This fin pack is the cold surface on which a dehumidifier condenses about 10 litres of water a day. Room air at up to 30 °C and 80 % humidity is drawn through it at 150 m³/h.

Measured from the pack's centre, eight copper tubes of 5 mm finished diameter cross it in one upright row, 19 mm apart, the outermost at ±66.5 mm. Steel plates at both ends, 169.6 mm apart, hold the tubes. Along the air's way there is room for 17 mm, and in height for 152 mm. A tray below catches the water, which must run down by itself. The tubes carry the refrigerant and need good thermal contact for the life of the product. Yearly volume: 100,000 packs.

Water and air share the gaps here, so the pitch comes first. I set 1.4 mm with fins 0.15 mm thick, which leaves 1.25 mm between them. A closer pitch would add surface but narrow the way down for the water. In 169.6 mm that makes 122 fins.

Each is a plain upright strip, 16 × 152 mm, with nothing across the water's path but the tubes. Both sides together give 0.55 m². The air meets the pack at 0.0417 / (0.170 × 0.152) = 1.6 m/s.

The material is aluminium 3003-H14, which conducts well and can be drawn into collars. Bare, it would miss the need that the water run down by itself: drops stand a millimetre or more high on it before they slide, so those on facing fins meet across the 1.25 mm, hang there and choke the air. I therefore specify strip bought with a hydrophilic coating on both faces, on which the water spreads to a thin film and drains. The coating is only a few micrometres thick, so the gaps and the collars' bore stay as they are. At 12 million fins a year they are stamped and stacked on a line. Each hole has a collar that reaches the next fin, so the collars set the pitch and also give the tube a broad contact. Their bore is 4.96 mm, so a tube expanded to 5 mm grips it.

The model, in FreeCAD:

```python
"""Evaporator fins."""

import FreeCAD as App
import Part
from FreeCAD import Vector

EVAPORATOR_FINS = (16, 1.4, 122)
FIN_T = 0.15  # the strip's hydrophilic coating, a few micrometres on both faces, is not drawn
TUBES = 8
TUBE_PITCH = 19
TUBE_D = 5
COIL_Y = ((EVAPORATOR_FINS[2] - 1) * EVAPORATOR_FINS[1] + FIN_T) / 2
FIN_HOLE, FIN_HOLES = TUBE_D - 0.04, [Vector(0, (k - (TUBES - 1) / 2) * TUBE_PITCH, 0) for k in range(TUBES)]


def fin_pack(width, pitch, count):
    """Collared plates, stacked along z from the first fin's outer face at z = 0; x is the air's way, y is upright, and both are centred."""
    length = TUBES * TUBE_PITCH
    plates = [
        Part.makeBox(width, length, FIN_T, Vector(-width / 2, -length / 2, k * pitch))
        for k in range(count)
    ]
    collars = [Part.makeCylinder(FIN_HOLE / 2 + FIN_T, 2 * COIL_Y, p) for p in FIN_HOLES]
    holes = [Part.makeCylinder(FIN_HOLE / 2, 2 * COIL_Y, p) for p in FIN_HOLES]
    return plates[0].multiFuse(plates[1:] + collars).cut(Part.makeCompound(holes)).removeSplitter()


result = fin_pack(*EVAPORATOR_FINS)
Part.show(result)
```
